The back of a mains-powered laboratory instrument must show its type, voltage, fuse and mass for the machine's whole life. Datum: middle of the rear panel's lower edge, x to one side, z up.

- Flat, powder-coated steel panel.
- Free area: x -13 to 57, z 0 to 50, between an air port, a bend and the cooling slots.
- An earth stud's end shows in the panel at (10, 27) and should be hidden.
- No new holes in the panel.
- Wiped with alcohol and mild solvents.
- Text must be legible at arm's length.
- 30 a year, with a serial number on each.

A paper or film label would suffer under solvent wipes, so this is a plate of 5052 aluminium, printed in stoved ink. At 30 a year, each with its own number, cutting blanks by laser and printing them singly needs no tool.

The plate is 50 × 37 mm. That leaves room for several lines of text and fits the free area with at least 4 mm round it. Centred at (18, 27), it covers the earth stud with at least 15 mm of plate on every side.

It is glued, since the panel may have no more holes. At 0.5 mm thick it lies close to the panel and offers little edge to catch a cloth, and its 2.5 mm corner radii leave no sharp point to lift.

The model, in CadQuery:

```python
"""Rating plate. Origin: middle of its glued face, at (18, 27) on the panel; x as in the brief, y up the panel, z out of it."""

import cadquery as cq

RATING_PLATE = (50, 37, 0.5)

result = (
    cq.Workplane("XY")
    .box(*RATING_PLATE, centered=(True, True, False))
    .edges("|Z")
    .fillet(2.5)
)
```
